At the end of a tray conveyor, finished seedling trays slide off the belts and wait to be lifted away. One support is needed under each side of the tray; the two sides are mirror images.

Datum: the outfeed end of the side guide, on its centreline.
- Two M6 pillars hang from the guide, 30 and 205 mm from its end. Their lower faces are 1 mm under the belts' top.
- The belts begin to turn down round their pulleys 284 mm from the guide's end, at a radius of 40 mm; their outermost point is 244 mm from the guide's end.
- The tray is 540 mm long and 280 mm wide, and weighs 5 kg. Its edge runs 9.5 mm inside the guide's centreline, give or take 2 mm.
- Wet soil falls on the support, and trays slide over it all day.

Make 120 a year.

A flat plate is enough: screwed up against the pillars, its top lies 1 mm below the belts, so a tray slides down onto it and meets no edge.

It is 335 mm long, from 100 mm past the guide's end to 9 mm short of the belts. It reaches 49.5 mm inward from the guide's centreline. Even with the tray 2 mm off centre, 38 mm of its edge is carried.

The 100 mm past the guide's end are there to hold a waiting tray. The belts fall to the plate's level 275 mm from the guide's end, and when they let go of the tray's tail there, its middle is only 275 - 270 = 5 mm inside the guide's end. On a plate that ends level with the guide, a tray that slides on further tips onto the floor. On this one the middle lies 105 mm inside the plate's end, and the tray must be lifted away before the next one pushes it that far. Even 25 N at the plate's outer end gives only 25 x 130 = 3,250 N mm at the outer pillar, or 42 MPa on a modulus of 78 mm³, which 6061-T6 carries easily.

Half a tray is 25 N. At the inner edge that gives 25 x 49.5 = 1,240 N mm along the screw line. With two 6.6 mm holes taken out, the 3.04 mm plate has a modulus of 496 mm³ there, so the mean stress is below 3 MPa.

I laser cut it from 6061-T6, with 5 mm corners, then tumble and anodise it against wet soil. The plate has no folds or countersinks, so the same piece turned over serves the other side.

The model, in build123d:

```python
"""Run-out ledge."""

from functools import cache
from build123d import *

Z = Vector(0, 0, 1)
CUT = Mode.SUBTRACT
WEB = 3.04
CLEAR = {3: 3.4, 4: 4.5, 5: 5.5, 6: 6.6, 8: 9, 10: 11}
TRAY_W = 280
GUIDE_GAP = TRAY_W + 4
GUIDE_T = 15
GUIDE_Y = (GUIDE_GAP + GUIDE_T) / 2
LEDGE_L = 335
LEDGE_OUT = 100  # past the guide's end, so that a waiting tray's middle stays on the plate
LEDGE_IN = 100
LEDGE_SCREWS = (30, 205)


def facing(point, way, x=None):
    """A place at point, with its z along way."""
    return Plane(Vector(point), x_dir=x, z_dir=way).location


def bosses(d, points, way, length, mode=Mode.ADD):
    with Locations(*[facing(p, way) for p in points]):
        Cylinder(d / 2, length, align=(Align.CENTER, Align.CENTER, Align.MIN), mode=mode)


def holes(d, points, way, depth):
    bosses(d, points, way, depth, CUT)


def prism(plane, outline, length, r=0, mode=Mode.ADD):
    """Extrudes an outline along the plane's normal, its corners rounded."""
    with BuildSketch(plane) as shape:
        Polygon(*outline, align=None)
        if r:
            fillet(shape.vertices(), r)
    extrude(shape.sketch, length, dir=plane.z_dir, mode=mode)


def slab(plane, us, vs, length, r=0, mode=Mode.ADD):
    prism(plane, [(us[0], vs[0]), (us[1], vs[0]), (us[1], vs[1]), (us[0], vs[1])], length, r, mode)


@cache
def make_ledge():
    """Takes a finished tray from the belts, 1 mm under their top. From the guide's outfeed end, on its centreline, at half the plate's thickness; turned over, it serves the other side."""
    with BuildPart() as part:
        slab(Plane.XY.offset(-WEB / 2), (-LEDGE_OUT, LEDGE_L - LEDGE_OUT), (-GUIDE_T / 2, GUIDE_Y - LEDGE_IN), WEB, 5)
        holes(CLEAR[6], [(x, 0, -WEB) for x in LEDGE_SCREWS], Z, 2 * WEB)
    return part.part


result = make_ledge()
```
